The cylinder half of a glue valve. Datum: valve axis and the lower face, which stands on the glue half; z up.

- Glue half: 13 mm spigot, 3 mm high; M3 screws come up at (-12.5, 11) and (12.5, -11).
- Its packing nut, 12 mm across, stands at z = 7 to 12. It must be turned with a pin, and leaks must show.
- Needle: 3 mm, with an O-ring and an 8 x 6 mm guide bush just under the cylinder.
- Piston: 20 mm with O-ring; underside at z = 47 when shut, stroke 2 mm.
- Cap at z = 80: 20.9 mm spigot, 4 mm deep, sealed by a 21 x 1.5 O-ring; M3 screws at (-12, -12) and (12, 12).
- Rear mounting plate: M4 threads at x = ±12, z = 27; 4 mm pins at (-11, 53) and (5, 27).
- Two M5 air fittings in front; air to 7 bar.
- 300 a year.

The valve needs flat sides for its plate and fittings, so the body is square 6061 bar, 33 mm across and 80 mm long, milled and anodised. Around the 20 mm cylinder 6.5 mm of wall remains.

The cylinder's floor is at z = 35, 12 mm under the piston. That leaves room for the opening port at z = 37; the closing port is at z = 72. Above z = 67 the bore widens to 21 mm, so the piston's seal passes the upper port without touching its edge. Cylinder and bush seat are bored in one set-up, which keeps the needle in line.

A window 20 mm wide, from z = 5 to 22, goes right through. It gives a pin access to the packing nut and lets leaked glue out before it reaches the air side.

The mounting screws pass through the solid metal between window and cylinder. The cap's O-ring lies in a 25 mm recess, 1.15 mm deep, in the top face.

CAD program (build123d, mm):

```python
"""Air body. The origin is on the valve axis, 43 mm below the body's lower face; z up."""

from dataclasses import dataclass, replace
from build123d import *

Y = Vector(0, 1, 0)
Z = Vector(0, 0, 1)
ADD = Mode.ADD
CUT = Mode.SUBTRACT
PITCH = {3: 0.5, 4: 0.7, 5: 0.8, 6: 1.0, 8: 1.25}
CLEARANCE = {3: 3.4, 4: 4.5, 5: 5.5, 6: 6.6, 8: 9.0}
COUNTERBORE = {3: 6.2, 4: 7.8, 5: 9.5, 6: 11.0, 8: 14.5}
SUNK_HEAD = 2.24  # times the thread, ISO 10642
LEAD_IN = 0.4
SLIP = 0.01


@dataclass(frozen=True)
class Fixing:
    """A pattern of like screws. points: the mouths of the threads; way: where the shanks point; grip: from there back to the heads."""
    kind: str
    d: int
    length: int
    grip: float
    way: Vector
    points: list

    @property
    def name(self):
        return f"{self.kind} screw M{self.d}x{self.length}"

    @property
    def heads(self):
        return [Vector(p) - self.way * self.grip for p in self.points]

    def moved(self, place):
        return replace(self, way=heading(place, self.way), points=[spot(place, p) for p in self.points])


def locating_pins(way, points):
    """Dowels 4 x 10, pressed in along way so that 4 stand out."""
    return Fixing("Dowel", 4, 10, 4, way, points)


def spot(place, point):
    return (place * Location(Vector(point))).position


def heading(place, way):
    return spot(place, way) - place.position


def aim(point, way, x=None):
    return Location(Plane(origin=point, z_dir=way, x_dir=x))


def both(half, middle=0):
    return (middle - half, middle + half)


def grid(xs, ys, zs):
    xs, ys, zs = (v if isinstance(v, (list, tuple)) else [v] for v in (xs, ys, zs))
    return [(x, y, z) for x in xs for y in ys for z in zs]


VALVE_W = 33
VALVE_BEVEL = 1.5
FLUID_TOP = 43
AIR_TOP = 123
WINDOW_W, WINDOW_Z = 20, (48, 65)
VALVE_FIX = Fixing("Cap", 4, 40, VALVE_W, Y, grid(both(12), VALVE_W / 2, 70))
VALVE_PINS = locating_pins(Y, [(-11, VALVE_W / 2, 96), (5, VALVE_W / 2, 70)])
FLUID_SPIGOT = (13, 3)  # centres the seat under the needle
VALVE_CAP_FIX = Fixing("Cap", 3, 10, 4.5, -Z, [(-12, -12, AIR_TOP), (12, 12, AIR_TOP)])
FLUID_FIX = Fixing("Cap", 3, 30, 23, Z, [(-12.5, 11, FLUID_TOP), (12.5, -11, FLUID_TOP)])
AIR_PORTS = [(-8, -VALVE_W / 2, 80), (8, -VALVE_W / 2, 115)]  # opening, closing
BORE_D = 20
MOUTH_D = 21
BORE_FLOOR = 78
NEEDLE_D = 3
PISTON_STEM = 110
GLAND_W = 2
GLAND_DEPTH = 1.25
FACE_GLAND = 1.15
BUSH_D = 8
BUSH_L = 6


def level(z):
    return Plane.XY.offset(z)


def front(y):
    """Sketched in x and z; its normal is -y."""
    return Plane.XZ.offset(-y)


def outline(corners, plane=Plane.XY):
    """A sketch through corners (u, v) or (u, v, radius)."""
    if sum(a[0] * b[1] - b[0] * a[1] for a, b in zip(corners, [*corners[1:], corners[0]])) < 0:
        corners = corners[::-1]
    with BuildSketch(plane) as sketch:
        Polygon(*[c[:2] for c in corners], align=None)
        for u, v, radius in (c for c in corners if len(c) == 3 and c[2]):
            fillet(sketch.vertices().sort_by_distance((u, v, 0))[0], radius)
    return sketch.sketch


def mirrored(half):
    return [*half, *((-c[0], *c[1:]) for c in reversed(half))]


def pad(us, vs, radius=0, plane=Plane.XY):
    return outline([(us[0], vs[0], radius), (us[1], vs[0], radius), (us[1], vs[1], radius), (us[0], vs[1], radius)], plane)


def rounds(d, points, way, length, mode=ADD):
    with Locations(*[aim(p, way) for p in points]):
        Cylinder(d / 2, length, align=(Align.CENTER, Align.CENTER, Align.MIN), mode=mode)


def disc(d, z0, z1, mode=ADD):
    rounds(d, [(0, 0, z0)], Z, z1 - z0, mode)


def drill(d, points, way, depth):
    rounds(d, points, way, depth, CUT)


def countersink(mouth, d, points, way):
    with Locations(*[aim(p, way) for p in points]):
        Cone(mouth / 2, d / 2 - 0.1, (mouth - d) / 2 + 0.1, align=(Align.CENTER, Align.CENTER, Align.MIN), mode=CUT)


def seat(d, points, way, depth):
    """A fitting bore with its lead-in."""
    drill(d, points, way, depth)
    countersink(d + 2 * LEAD_IN, d, points, way)


def tap_drill(d, pitch):
    return round(d - pitch + 0.001, 1)


def blind_thread(d, points, way, depth, pitch=None):
    pitch = pitch or PITCH[d]
    drill(d, points, way, depth)
    drill(tap_drill(d, pitch), points, way, depth + 2 * pitch)


def tap(fixing, through=None):
    if through:
        drill(fixing.d, fixing.points, fixing.way, through)
    else:
        blind_thread(fixing.d, fixing.points, fixing.way, fixing.length - fixing.grip + 2 * PITCH[fixing.d])


def clear(fixing, sunk=0):
    """Clearance holes through the grip, with counterbores or countersinks for the heads."""
    drill(CLEARANCE[fixing.d], fixing.points, -fixing.way, fixing.grip)
    if fixing.kind == "Sunk":
        countersink(SUNK_HEAD * fixing.d, CLEARANCE[fixing.d], fixing.heads, fixing.way)
    elif sunk:
        drill(COUNTERBORE[fixing.d], fixing.heads, -fixing.way, sunk)


def slip_holes(pins, through=None):
    seat(pins.d + SLIP, pins.points, -pins.way, through or pins.grip + 1)


VALVE_FLAT = VALVE_W / 2 - VALVE_BEVEL
VALVE_SECTION = mirrored([(VALVE_FLAT, -VALVE_W / 2), (VALVE_W / 2, -VALVE_FLAT), (VALVE_W / 2, VALVE_FLAT), (VALVE_FLAT, VALVE_W / 2)])


def valve_section(z):
    return outline(VALVE_SECTION, level(z))


with BuildPart() as part:
    extrude(valve_section(FLUID_TOP), AIR_TOP - FLUID_TOP)
    extrude(pad(both(WINDOW_W / 2), WINDOW_Z, 3.2, front(0)), VALVE_W, both=True, mode=CUT)  # round corners
    disc(MOUTH_D + 2 * GLAND_W, AIR_TOP - FACE_GLAND, AIR_TOP, CUT)
    disc(MOUTH_D, PISTON_STEM, AIR_TOP, CUT)  # the piston's seal passes the upper port without touching it
    seat(BORE_D, [(0, 0, PISTON_STEM)], -Z, PISTON_STEM - BORE_FLOOR)
    disc(BUSH_D, BORE_FLOOR - BUSH_L, BORE_FLOOR, CUT)
    disc(NEEDLE_D + 2 * GLAND_DEPTH, BORE_FLOOR - BUSH_L - GLAND_W, BORE_FLOOR, CUT)
    disc(NEEDLE_D + 0.4, WINDOW_Z[1], BORE_FLOOR, CUT)
    seat(FLUID_SPIGOT[0], [(0, 0, FLUID_TOP)], Z, WINDOW_Z[0] - FLUID_TOP)
    for port in AIR_PORTS:
        drill(5, [port], Y, 6)
        drill(tap_drill(5, PITCH[5]), [port], Y, 13)
    clear(VALVE_FIX)
    slip_holes(VALVE_PINS)
    tap(VALVE_CAP_FIX)
    tap(FLUID_FIX)

result = part.part
```
